A small humanoid needs a face that turns with its head servo and sets the robot's full height. Take the neck axis and the torso's top surface as datum. The servo's case is 20 mm wide and reaches 30 mm ahead of the axis and 10 mm behind. Its upper face is at 46.75 mm, with four screw holes at x ±7.3, 12.7 and 27.3 mm ahead. The highest point must be at 70.4 mm. The head turns 90 degrees each way over the torso, between lugs that stand 52 mm from the axis. A steady push of 2.5 N at the top tips the whole robot; harder knocks come in falls. 1,000 a year are wanted, and pupils will handle them.

The servo offers its upper face, so the mask hangs from one tab screwed there with four screws. It is a single piece of 1.5 mm aluminium 5052-H32, laser-cut with three bends: two cheeks folded back by 48 degrees, then the tab.

The face stands 1 mm ahead of the servo's case, and its chin is 4 mm above the torso, so it turns freely. The cheeks rise into two horns that end at 70.4 mm and give the robot its height. The mask stays inside the lugs as it turns.

The tab is 26 mm wide at its root, nearly the full 29 mm of the brow. The brow slot below it ends at x ±7 mm and leaves 7.3 mm of sheet to each corner of the tab, for the whole mask hangs on these two necks. A knock of 15 N on a horn, 27 mm higher, bends them with 405 N mm; on their section modulus of 5.5 mm³ that is about 75 MPa, under the alloy's yield of 193 MPa. A slot out to x ±12 mm would leave only 2.3 mm, and the same knock would put about 225 MPa on the necks and bend the mask there. Hard knocks on the horns are to be tested. Eyes, brow, mouth and cheek slots are cut in the same laser pass, so they need no added pieces.

The part in CadQuery (millimetres):

```python
"""Mask. Face with two swept cheeks that rise into horns, and a tab on top of the head servo.
The brow slot ends well short of the tab's corners, so that a knock of 15 N on a horn doesn't bend it there.
A steady push tips the robot at 2.5 N, and in a fall chest or back land first."""

import math
import cadquery as cq

HEIGHT = 400
SHEET = 1.5
PLATE = 2
SHEET_BEND = 2 * SHEET
M2_CLEAR = 2.2
SERVO_HALF = 10
IDLER_SIDE = 21.25
GRID_AT, GRID = 20, 7.3
IDLER_SIDE_HOLES = [(GRID_AT + i * GRID, j * GRID) for i in (-1, 1) for j in (1, -1)]
DISC_FACE = 25.5
YOKE_REACH = 25
HOLDER_REACH = 36
SHIN_LEAN, ANKLE_AT = 70, (27, 57)
MOUNT_FLOOR = SERVO_HALF + 1
ANKLE_Z = SHEET + PLATE + MOUNT_FLOOR
CROSS, LINK = 2 * YOKE_REACH, HOLDER_REACH + YOKE_REACH
LEG_SPLAY = 2.2
SHIN_DROP = ANKLE_AT[0] * math.cos(math.radians(SHIN_LEAN)) + ANKLE_AT[1] * math.sin(math.radians(SHIN_LEAN))
HIP_Z = ANKLE_Z + (2 * CROSS + LINK + SHIN_DROP) * math.cos(math.radians(LEG_SPLAY))
TORSO_TOP = 91.5
MASK_Y, MASK_CHIN, MASK_BROW_HALF, MASK_TAB = -32.5, (9, 4), 14.5, (13, 10)
MASK_TOP = DISC_FACE + IDLER_SIDE + SHEET
CHEEK_ANGLE, CHIN_NOTCH, FOREHEAD_HOLE = 48, 12.3, (42, 3.8)
MASK_BROW = [(0, 38), (7, 41.1), (0, 34.2)]  # its ends leave 7.3 to the tab's corners
MASK_EYE = [(2, 29.7), (7, 30.5), (10.8, 35), (5, 33.4)]
MASK_MOUTH, MOUTH_CHEVRON = (21.4, 17.6, 13.8), (7, -5.3, 2.2)
CHEEK_SLOTS, CHEEK_SLOT = (27, 18.8, 10.5), (3.7, 13.3, 14.4, 3)
CHEEK_REAR, CHEEK_STEPS = (23, 15.5), [(59, 11.7, 1), (53.5, 6.5, 1), (46.5, 5.3, 1)]


def outline(*corners):
    """A closed outline; a corner's third number is its radius."""
    wire = cq.Wire.makePolygon([cq.Vector(*corner[:2]) for corner in corners], close=True)
    for x, y, *radius in corners:
        if radius:
            corner = min(wire.Vertices(), key=lambda v: (v.Center() - cq.Vector(x, y)).Length)
            wire = wire.fillet2D(radius[0], [corner])
    return wire


def both_sides(*corners):
    """An outline that is symmetric about x = 0, from the corners of its +x half."""
    return outline(*corners, *[(-x, *rest) for x, *rest in reversed(corners) if x])


def chevron(tip, half, rise, thick):
    """A V-shaped slot, symmetric about x = 0, whose legs start at y = tip and end at y = tip + rise."""
    return both_sides((0, tip), (half, tip + rise), (half, tip + rise + thick), (0, tip + thick))


def bend(plane, start, end, angle, thick):
    """Bends on the edge from start to end of a face that stands on plane, outward to the edge's left, away from the plane's
    normal. Gives the bend and the plane of the flange, with x along the edge and y = 0 where the bend ends."""
    a, b, up = plane.toWorldCoords(start), plane.toWorldCoords(end), plane.zDir
    along, length = (b - a).normalized(), (b - a).Length
    fold = (
        cq.Workplane(cq.Plane(a, along, along.cross(up)))
        .rect(length, thick, centered=False)
        .revolve(angle, (length, -thick), (0, -thick))
    )
    turned = up * math.cos(math.radians(angle)) + up.cross(along) * math.sin(math.radians(angle))
    origin = a + along * (plane.origin - a).dot(along) + (turned - up) * thick
    return fold, cq.Plane(origin, along, turned)


face, top = cq.Plane.XZ((0, MASK_Y + SHEET, 0)), MASK_TOP - SHEET_BEND
chin, brow = cq.Vector(*MASK_CHIN), cq.Vector(MASK_BROW_HALF, top)
near, far, rise, thick = CHEEK_SLOT
spread, drop, gap = MOUTH_CHEVRON

# cheeks
cheek_bend, cheek = bend(face, brow, chin, CHEEK_ANGLE, SHEET)
foot = cheek.toLocalCoords(face.toWorldCoords(chin)).x  # the cheek's x runs down its bend, to the chin
reach = CHEEK_REAR[1]
horn = (HEIGHT - HIP_Z - TORSO_TOP - cheek.toWorldCoords((foot, reach)).z) / -cheek.xDir.z
cheek_corners = [
    (0, 0),
    (*CHEEK_REAR, 3),
    (horn + 0.5, reach, 0.6),
    (horn - 3, CHEEK_STEPS[0][1], 1),
    *CHEEK_STEPS,
    ((brow - chin).Length, 0),
]
cheek_sketch = cq.Sketch().face(outline(*[(foot - up, *rest) for up, *rest in cheek_corners]))
for up in CHEEK_SLOTS:
    slot = outline(
        (foot - up, near),
        (foot - up - rise, far, 0.25),
        (foot - up - rise + thick, far),
        (foot - up + thick, near, 0.25),
    )
    cheek_sketch = cheek_sketch.face(slot, mode="s")
side_cheek = cheek_bend.union(cq.Workplane(cheek).placeSketch(cheek_sketch).extrude(SHEET))

# face
face_sketch = (
    cq.Sketch()
    .face(both_sides((0, CHIN_NOTCH), (MASK_CHIN[0] - 1, MASK_CHIN[1]), MASK_CHIN, (MASK_BROW_HALF, top)))
    .push([(0, FOREHEAD_HOLE[0])])
    .circle(FOREHEAD_HOLE[1] / 2, mode="s")
    .reset()
    .face(both_sides(*MASK_BROW), mode="s")
)
for side in (1, -1):
    face_sketch = face_sketch.face(outline(*[(side * x, z) for x, z in MASK_EYE]), mode="s")
for tip in MASK_MOUTH:
    face_sketch = face_sketch.face(chevron(tip, spread, drop, gap), mode="s")
front = cq.Workplane(face).placeSketch(face_sketch).extrude(SHEET)

# tab
half, end = MASK_TAB
tab_bend, _ = bend(face, (-half, top), (half, top), 90, SHEET)
tab_sketch = (
    cq.Sketch()
    .face(both_sides((half, MASK_Y + SHEET_BEND), (SERVO_HALF, -end, 1)))
    .push([(y, -x) for x, y in IDLER_SIDE_HOLES])
    .circle(M2_CLEAR / 2, mode="s")
    .reset()
)
tab = cq.Workplane("XY", origin=(0, 0, MASK_TOP - SHEET)).placeSketch(tab_sketch).extrude(SHEET)

result = front.union(side_cheek).union(side_cheek.mirror("YZ")).union(tab_bend).union(tab)
```
